- Carries one load wheel of a pallet truck between two side plates.
- Datum: the wheel's middle plane.
- Side plates: 8 mm thick, middles at ±45 mm, with reamed 20 mm holes. Each is 44 mm high at the axle.
- Wheel: two 6204 bearings, 20 mm bore, middles at ±28 mm. The axle stands still.
- Load: 3.75 kN from the rated payload.
- Lifting arms pass 1 mm outside the plates, so nothing may stand out there.
- The axle is pushed in from one side after the wheel is in place. It must not turn or wander, and must come out again for a new wheel.
- 600 a year, in floor dirt.

Heads, nuts and clips are ruled out by the 1 mm outside the plates. The axle is therefore a plain bar, 98 mm long, with its ends flush with the plates' outer faces.

A 3 mm cross hole at each end, 45 mm from the middle, takes a spring pin driven through the plate's edge. That stops turning and sliding, and the pin can be driven out again.

Half the load, 1.88 kN, acts 17 mm from each plate's middle. The resulting 32 N m gives 41 MPa in a 20 mm bar, and the plates' holes see no more than 15 MPa. C45 is ample and turns well.

The diameter is 19.98 mm, a close sliding fit in bearings and reamed holes. Chamfers of 0.6 mm lead it through.

CAD program (CadQuery, mm):

```python
"""Wheel axle. 20 g6. It lies in reamed holes through both bogie plates, at 15 MPa under the rated load; a spring pin at each end keeps it there."""

import cadquery as cq

SIDES = (1, -1)  # left, right
BOGIE_T = 8
BOGIE_Y = 45
AXLE_D = 20
AXLE_PIN_D = 3
LEAD_IN = 0.6

r, end = AXLE_D / 2 - 0.01, BOGIE_Y + BOGIE_T / 2
axle = cq.Workplane("XY").cylinder(2 * end, r).faces("|Z").edges().chamfer(LEAD_IN)
pins = (
    cq.Workplane("XZ", origin=(0, -AXLE_D, 0))
    .pushPoints([(0, s * BOGIE_Y) for s in SIDES])
    .circle(AXLE_PIN_D / 2)
    .extrude(-2 * AXLE_D)
)

result = axle.cut(pins)
```
